- Holds the two bearings on which a robot's neck and head turn about a vertical axis.
- Datum: that axis and the top of the 8 mm plate below, which has a 58.4 mm hole and four M6 threads on an 80 mm circle.
- Bearings 35 × 47 × 7 mm, their undersides 5 and 40 mm up. A sleeve parts their outer rings; a ring on three M3 screws, on a 55 mm circle, must clamp them from above.
- The spindle's nut turns below the lower bearing: 46 mm across up to 2 mm, then 39 mm up to the bearing.
- An M8 × 1 switch stands 39.5 mm from the axis, midway between two of the M6 threads, where the plate has an 8.5 mm hole for it. It looks up at the spindle's flange, whose underside is 55 mm up.
- The neck turns round it, 94 mm inside, from 13 mm up.
- Load: 110 N sideways, 237 mm up.
- Quantity: 100 a year.

Both bearings must line up, so their 47 mm seat is one straight bore, cut in one pass. At this quantity I turn the whole piece from aluminium bar; a casting would still need the same turning.

The push loads the upper bearing with 110 × (237 − 8.5) / 35 = 718 N. The 62 mm body leaves a 7.5 mm wall, which the three M3 threads in the rim need more than the load does.

Below, a lip 2 mm thick carries the lower outer ring. Its 43.5 mm bore lets the nut's 39 mm nose through, and under it the bore opens to 50 mm for the nut. The rim ends 0.3 mm below the upper bearing's nominal top, 46.7 mm above the plate, so that the clamping ring presses on the bearing and not on the housing. Each bearing may be 0.12 mm narrower than its 7 mm: with a rim only 0.1 mm down, two such bearings would end 0.14 mm below it, unclamped. The 0.3 mm leaves at least 0.06 mm for turning errors.

The flange is 96 mm across and 8 mm thick. It takes the M6 screws and the switch's thread, and stays below the turning neck. Anodising leaves the seats bare.

The model, in OpenSCAD:

```openscad
// Pan housing.

$fn = 192;
eps = 0.01;

HEAD_PLATE_Z = 887;
HEAD_PLATE_T = 8;
HEAD_PLATE_TOP = HEAD_PLATE_Z + HEAD_PLATE_T;
HUB_ANGLES = [45, 135, 225, 315];
PAN_BEARING = [35, 47, 7];
PAN_LOW = 900;
PAN_HIGH = 935;
HOUSING_D = 62;
HOUSING_SPIGOT = 58;
HOUSING_FLANGE = 96;
HOUSING_FLANGE_T = 8;
HOUSING_SCREW_R = 40;
HOUSING_CAP_R = 27.5;
HOUSING_LIP = 43.5;
HOUSING_TOP = PAN_HIGH + PAN_BEARING[2];
RETAINER_NIP = 0.3;  // two bearings may together be 0.24 narrow
NUT_D = 46;
HOME_AT = [[-39.5, 0]];
HOME_THREAD = [8, 1];
PITCH_M3 = 0.5;
CLEAR_M6 = 6.6;

function polar(r, angles) = [for (a = angles) [r * cos(a), r * sin(a)]];

// The point at a distance from one corner towards another.
function along(from, to, distance) =
    let (a = [from[0], from[1]], b = [to[0], to[1]])
    a + (b - a) * distance / norm(b - a);

// Corners [r, z]; a third figure chamfers that corner.
function bevelled(points) =
    let (n = len(points))
    [for (i = [0 : n - 1])
        let (p = points[i])
        each len(p) == 3
            ? [along(p, points[(i + n - 1) % n], p[2]),
               along(p, points[(i + 1) % n], p[2])]
            : [p]];

// Holes that go down from height z.
module bore(z, points, d, depth) {
    for (p = points)
        translate([p[0], p[1], z - depth])
            cylinder(d = d, h = depth + eps);
}

// Blind threads, drilled three pitches deeper.
module tapped(z, points, size, pitch, depth) {
    bore(z, points, size, depth);
    bore(z, points, size - pitch, depth + 3 * pitch);
}

HOUSING_SCREWS = polar(HOUSING_SCREW_R, HUB_ANGLES);
RETAINER_SCREWS = polar(HOUSING_CAP_R, [30, 150, 270]);
LOW_SEAT = PAN_LOW - HEAD_PLATE_TOP;
RIM = HOUSING_TOP - HEAD_PLATE_TOP;
HOUSING = bevelled([
    [NUT_D / 2 + 2, -6, 0.5],
    [HOUSING_SPIGOT / 2, -6, 0.8],
    [HOUSING_SPIGOT / 2, 0],
    [HOUSING_FLANGE / 2, 0, 0.5],
    [HOUSING_FLANGE / 2, HOUSING_FLANGE_T, 0.5],
    [HOUSING_D / 2, HOUSING_FLANGE_T],
    [HOUSING_D / 2, RIM - RETAINER_NIP, 0.5],
    [PAN_BEARING[1] / 2, RIM - RETAINER_NIP, 0.5],
    [PAN_BEARING[1] / 2, LOW_SEAT],
    [HOUSING_LIP / 2, LOW_SEAT],
    [HOUSING_LIP / 2, LOW_SEAT - 2],
    [NUT_D / 2 + 2, LOW_SEAT - 2]
]);

module housing() {
    difference() {
        rotate_extrude() polygon(HOUSING);
        bore(HOUSING_FLANGE_T, HOUSING_SCREWS, CLEAR_M6, HOUSING_FLANGE_T + eps);
        bore(HOUSING_FLANGE_T, HOME_AT, HOME_THREAD[0], HOUSING_FLANGE_T + eps);
        tapped(RIM - RETAINER_NIP, RETAINER_SCREWS, 3, PITCH_M3, 8);
    }
}

housing();
```
